The moving part of a wood moulder's height setting carries spindle and motor together, 975 N with its own weight, on a guide with a 60 degree dovetail way, 170 mm wide beside a 10 mm adjustable gib on its left and 20 deep, in chips and dust; 1,200 are needed yearly. From the dovetail's middle, its rear face and the seat of the lift nut's flange, the spindle cartridge stands at x -23, 120 mm forward, with 90 mm lands at heights 22 to 140 and 285 to 340, where its shoulder rests; the nut, 36 mm in diameter with four M6 screws on a 49 mm circle, enters from below at x 139.5, 132 forward. Two motor bars with 25 x 50 mm spigots leave from x 173, 45 forward, at heights 25 and 315, each loaded with 206 N 158 mm out; the cutter pushes with 300 N at height 483, and an apron and a way wiper are screwed on top.

Spindle, motor and lift nut must keep their places to each other at every height, so one iron casting holds all three. Sand casting forms its bosses and ribs; the dovetail is then milled and scraped, and the spindle and nut bores are machined parallel to it.

- **Length:** 340 mm. With all of it on the guide, the cutter's push puts 300 x 483 / 340 = 426 N on the upper end of the ways.
- **Spindle clamp:** two bosses, each about 50 mm high with 12 mm walls, grip the cartridge near its ends. A 3 mm slit and an M10 screw in each close the bore.
- **Between the bosses:** a 14 mm plate with a 12 mm rib joins them, with much less iron than a solid block.
- **Ways:** a hollow in the back leaves two lands 29 mm wide, with zigzag grease grooves fed from the front.
- **Bars:** each bore is 54 mm deep, to take the whole spigot, and is crossed by a 6 mm pin hole.
- **Lift nut:** its lug belongs to the lower boss, so the weight rests straight on the nut's flange.

CAD program (CadQuery, mm):

```python
"""Slide. The dovetail's middle is at x = -25 and its rear face at y = 152, with the front toward -y; z = 0 is the seat of the lift nut's flange."""

import math
from itertools import pairwise
import cadquery as cq

UP, DOWN, RIGHT, LEFT, BACK, FRONT = (0, 0, 1), (0, 0, -1), (1, 0, 0), (-1, 0, 0), (0, 1, 0), (0, -1, 0)
PITCH = {4: 0.7, 5: 0.8, 6: 1, 8: 1.25, 10: 1.5, 12: 1.75}  # coarse threads
CLEARANCE = {4: 4.5, 5: 5.5, 6: 6.6, 8: 9, 10: 11, 12: 13.5}  # ISO 273 holes
DRAFT, POCKET_DRAFT, CAST_STOCK, CAST_R = 1, 1.5, 3, 4
SPINDLE_X = -48
SPINDLE_Y = 32
WHEEL_X = 72
HOUSING_D = 90
WAY_X = (-110, 60)
WAY_Y = 152
CHEEK_Y = 132
WAY_ANGLE = 60
GUIDE_X = (-148, 100)
SLIDE_Z, SLIDE_L, SLIDE_FRONT, BOSS_R, BOSS_H, PINCH_OFF = 360, 340, 115, 57, 50, 57
ARM_X = 148
BAR_Y = 107
BAR_PIN, BAR_PIN_X = (6, 36), 118
BARS_Z = (SLIDE_Z + BOSS_H / 2, SLIDE_Z + SLIDE_L - BOSS_H / 2)
PINCH_Z, PINCH_SEAT, PINCH_EAR, PINCH_COUNTERBORE, SLIT = (32, SLIDE_L - 23), 20, 23, 18, 3
SLIDE_PARTING, SLIDE_SHOULDER, SLIDE_RIB_Y, SLIDE_RIB_T, WAY_EDGE, BAR_SPIGOT = CHEEK_Y - 3, CHEEK_Y - 1, 90, 12, 1.5, (25, 50)
WIPER_SCREWS = [(-80, 128), (30, 128)]
APRON_TAPPED = 10
APRON_SCREWS = [(-96, 90), (0, 90), (136, 93), (-36, -33)]
GREASE_WAY, NUT_NIPPLE_Z, EYE_X = 4, 20, 70
SLIDE_CLIP_SCREW, SLIDE_CLIP_SEAT, CLIP_TAPPED = (WAY_X[0], 90, BOSS_H / 2), 39, 12  # for a clip that holds the cable of the spindle lock's switch
NIPPLE_TAPPED = 8
WIPER_TAPPED = 12
NUT_TAPPED = 13
EYE_TAPPED = 24
GROOVE_W, GROOVE_DEEP, GROOVE_OFF, GROOVE_Z = 5, 1, (22, 10), (80, 140, 200, 260, 320)
GREASE_GROOVES = [[(foot + s * GROOVE_OFF[k % 2], z) for k, z in enumerate(GROOVE_Z)] for foot, s in zip(WAY_X, (1, -1))]
CENTRES = 42.5
SCREW_X = WHEEL_X + CENTRES
SCREW_Y = 20
NUT_D = 36
NUT_FLANGE = 62
NUT_CIRCLE = 49


def core_d(d):
    """The tap drill of a coarse thread."""
    return round(d - PITCH[d] + 0.01, 1)


def polar(r, angle, centre=(0, 0)):
    return (centre[0] + r * math.cos(math.radians(angle)), centre[1] + r * math.sin(math.radians(angle)))


def circle_of(d, centre=(0, 0)):
    """Four screw places on a circle."""
    return [polar(d / 2, 45 + 90 * k, centre) for k in range(4)]


def sketch(outline):
    """A face through corners (u, v), or (u, v, radius)."""
    face = cq.Sketch().polygon([p[:2] for p in (*outline, outline[0])])
    for u, v, r in (p for p in outline if len(p) == 3 and p[2]):
        face.reset().vertices(cq.selectors.NearestToPointSelector((u, v, 0))).fillet(r)
    return face.reset()


def prism(plane, origin, outline, amount):
    return cq.Workplane(plane, origin=origin).placeSketch(sketch(outline)).extrude(amount)


def drafted(x, z, r, y0, y1, draft=DRAFT, end_r=0):
    """A block with round corners that narrows from y0 to y1, where its edge may be rounded."""
    way = BACK if y1 > y0 else FRONT
    plane = cq.Plane(origin=(sum(x) / 2, y0, sum(z) / 2), xDir=RIGHT, normal=way)
    outline = cq.Sketch().rect(x[1] - x[0], z[1] - z[0]).vertices().fillet(r).reset()
    solid = cq.Workplane(plane).placeSketch(outline).extrude(abs(y1 - y0), taper=draft)
    if end_r:
        solid = solid.faces(">Y" if y1 > y0 else "<Y").edges().fillet(end_r)
    return solid


def lean(depth, draft=DRAFT):
    return depth * math.tan(math.radians(draft))


def blend(z, u, v, r, length):
    """A cast radius at the foot of a drafted wall that looks along x and rises along y."""
    return prism("XY", (0, 0, z), [(u - 1, v - 1), (u + 2 * r, v), (u, v, r), (u - lean(2 * r), v + 2 * r)], length)


def block(x, y, z):
    return cq.Workplane("XY", origin=(x[0], y[0], z[0])).box(x[1] - x[0], y[1] - y[0], z[1] - z[0], centered=False)


def drill(part, d, places, way, depth):
    for place in places:
        part = part.cut(cq.Workplane(obj=cq.Solid.makeCylinder(d / 2, depth, cq.Vector(*place), cq.Vector(*way))))
    return part


def tap(part, d, places, way, depth):
    """Blind threads, drilled three pitches deeper."""
    part = drill(part, d, places, way, depth)
    return drill(part, core_d(d), places, way, depth + 3 * PITCH[d])


def lathe(profile, centre=(0, 0)):
    """A half section (r, z) turned about z."""
    return cq.Workplane("XZ", origin=(*centre, 0)).polyline(profile).close().revolve(360, (0, 0, 0), (0, 1, 0))


def flank(y):
    """How far the dovetail's flank stands in from its foot at depth y."""
    return (WAY_Y - y) / math.tan(math.radians(WAY_ANGLE))


NUT_LUG = NUT_FLANGE / 2 + 2
WAY_NIPPLES, NUT_NIPPLE = [(x, SLIDE_FRONT, z) for (x, z), *_ in GREASE_GROOVES], (SCREW_X, SCREW_Y - NUT_LUG, NUT_NIPPLE_Z)
PINCH_PLACES = [(SPINDLE_X - PINCH_SEAT, SPINDLE_Y - PINCH_OFF, z) for z in PINCH_Z]
BAR_PINS = [(BAR_PIN_X, SLIDE_PARTING, z - SLIDE_Z) for z in BARS_Z]
SLIDE_NOSE = SPINDLE_Y - PINCH_OFF - 16
SLIDE_ARM_Y = BAR_Y - 22
BESIDE_DOVETAIL = [(flank(SLIDE_SHOULDER), SLIDE_SHOULDER), *[(flank(WAY_Y - WAY_EDGE), y) for y in (WAY_Y - WAY_EDGE, WAY_Y + 1)],
                   (-10, WAY_Y + 1), (-10, SLIDE_SHOULDER)]
SLIDE_BORES = [(centre, [(d / 2 + 1, 0), (d / 2, 1), (d / 2, high - 1), (d / 2 + 1, high)])
               for centre, d, high in (((SPINDLE_X, SPINDLE_Y), HOUSING_D, SLIDE_L), ((SCREW_X, SCREW_Y), NUT_D, BOSS_H + 1))]


def slide_casting():
    """Parted behind its arms: a ribbed plate with a boss and an arm at each end, and a lug for the lift nut."""
    (x0, x1), x, y, r, back, s = WAY_X, SPINDLE_X, SPINDLE_Y, BOSS_R, SLIDE_PARTING, CAST_STOCK
    nose, arm, lug, left, right, ends = SLIDE_NOSE, SLIDE_ARM_Y, NUT_LUG, x0 - s - 1, ARM_X + s + 1, s + lean(back - SLIDE_NOSE)
    boss = [(left, back), (x - r - 1, y - r, r - 2), (x + r + 1, y - r, r - 2), (x + r + 3, arm, 10)]
    nut_lug = [(SCREW_X - lug - 2, arm, 10), (SCREW_X - lug, SCREW_Y - lug, lug - 1),
               (ARM_X - 2.5, SCREW_Y - lug, lug - 3), (ARM_X - 0.5, arm - 12, 10), (right - 1, arm - 4)]
    ears = [(x - PINCH_EAR, nose, 5), (x + PINCH_EAR, nose, 5), (x + PINCH_EAR + 2, y), (x - PINCH_EAR - 2, y)]
    beside_ears = cq.selectors.BoxSelector((x - PINCH_EAR - 2, nose + 10, -SLIDE_L), (x + PINCH_EAR + 2, y - 1, 2 * SLIDE_L))

    def between(depth):
        """The room between the two bosses, at y = depth."""
        return BOSS_H - lean(back - depth, POCKET_DRAFT), SLIDE_L - BOSS_H + lean(back - depth, POCKET_DRAFT)

    def half(outline, amount):
        """The casting's plan with its pinch ears, from mid-height to one end."""
        middle = (0, 0, SLIDE_L / 2)
        solid = prism("XY", middle, outline, amount).union(prism("XY", middle, ears, amount))
        return solid.edges("|Z").edges(beside_ears).fillet(6)

    casting = half([*boss, *nut_lug, (right, back)], -(SLIDE_L / 2 + ends))
    casting = casting.union(half([*boss, (right - 1, arm, 3), (right, back)], SLIDE_L / 2 + ends))
    (n0, n1), (r0, r1) = between(nose), between(SLIDE_RIB_Y)
    casting = casting.intersect(prism("YZ", (left, 0, 0), [
        (back, -ends), (back, SLIDE_L + ends), (nose, SLIDE_L + s), (nose, n1), (SLIDE_RIB_Y, r1, 6),
        (SLIDE_RIB_Y, r0, 6), (nose, n0), (nose, -s)], right - left))
    for bay in ((left - 20, x - SLIDE_RIB_T / 2), (x + SLIDE_RIB_T / 2, right + 20)):
        casting = casting.cut(drafted(bay, between(arm - 5), 10, arm - 5, SLIDE_FRONT, POCKET_DRAFT, 6))
    casting = casting.cut(drafted((x1 + s, right + 20), between(arm - 5), 10, arm - 5, back, POCKET_DRAFT))
    casting = casting.union(drafted((left, x1 + s + 1), (-ends, SLIDE_L + ends), 2, back, WAY_Y + s))  # stock of the dovetail
    for z in (-s, SLIDE_L - BOSS_H):
        casting = casting.union(blend(z, x1 + s + 1, back, 2, BOSS_H + s))
    return casting.cut(drafted((x0 + 30, x1 - 30), (20, SLIDE_L - 20), 10, WAY_Y + s, back, POCKET_DRAFT, CAST_R))


x, y = SPINDLE_X, SPINDLE_Y
slide = slide_casting().intersect(block((GUIDE_X[0], ARM_X), (SLIDE_NOSE, WAY_Y), (0, SLIDE_L)))
for foot, s in zip(WAY_X, (1, -1)):
    slide = slide.cut(prism("XY", (0, 0, 0), [(foot + s * w, depth) for w, depth in BESIDE_DOVETAIL], SLIDE_L))
for centre, profile in SLIDE_BORES:
    slide = slide.cut(lathe([(0, 0), *profile, (0, profile[-1][1])], centre))
slide = slide.cut(block((x - SLIT / 2, x + SLIT / 2), (SLIDE_NOSE, y), (0, SLIDE_L)))
slide = drill(slide, PINCH_COUNTERBORE, PINCH_PLACES, LEFT, BOSS_R)
slide = drill(slide, CLEARANCE[10], PINCH_PLACES, RIGHT, PINCH_SEAT)
slide = drill(slide, 10, PINCH_PLACES, RIGHT, PINCH_SEAT + BOSS_R)  # M10
slide = drill(slide, BAR_SPIGOT[0], [(ARM_X, BAR_Y, z - SLIDE_Z) for z in BARS_Z], LEFT, BAR_SPIGOT[1] + 4)
slide = drill(slide, BAR_PIN[0], BAR_PINS, FRONT, BAR_PIN[1] + 3)
for px, py, pz in BAR_PINS:  # the drill's point
    point = cq.Solid.makeCone(BAR_PIN[0] / 2, 0, 0.3 * BAR_PIN[0], cq.Vector(px, py - BAR_PIN[1] - 3, pz), cq.Vector(*FRONT))
    slide = slide.cut(cq.Workplane(obj=point))
slide = tap(slide, 5, [(*p, SLIDE_L) for p in APRON_SCREWS], DOWN, APRON_TAPPED)
slide = tap(slide, 6, [(*p, 0) for p in circle_of(NUT_CIRCLE, (SCREW_X, SCREW_Y))], UP, NUT_TAPPED)
slide = tap(slide, 5, [(*p, SLIDE_L) for p in WIPER_SCREWS], DOWN, WIPER_TAPPED)
slide = tap(slide, 12, [(EYE_X, BAR_Y, SLIDE_L)], DOWN, EYE_TAPPED)  # for a DIN 580 eye bolt, to hoist guide, spindle and motor as one
for zigzag in GREASE_GROOVES:  # a zigzag in each land, covered over the whole lift
    for (u0, v0), (u1, v1) in pairwise(zigzag):
        slide = slide.cut(
            cq.Workplane("XZ", origin=((u0 + u1) / 2, WAY_Y, (v0 + v1) / 2))
            .slot2D(math.hypot(u1 - u0, v1 - v0) + GROOVE_W, GROOVE_W, math.degrees(math.atan2(v1 - v0, u1 - u0)))
            .extrude(GROOVE_DEEP)
        )
slide = tap(slide, 6, WAY_NIPPLES, BACK, NIPPLE_TAPPED)
slide = drill(slide, GREASE_WAY, WAY_NIPPLES, BACK, WAY_Y - SLIDE_FRONT)
slide = drill(slide, 6, [NUT_NIPPLE], BACK, NUT_LUG)  # M6
slide = drill(slide, SLIDE_CLIP_SEAT, [SLIDE_CLIP_SCREW], LEFT, 2 * CAST_STOCK)
slide = tap(slide, 5, [SLIDE_CLIP_SCREW], RIGHT, CLIP_TAPPED)

result = slide
```
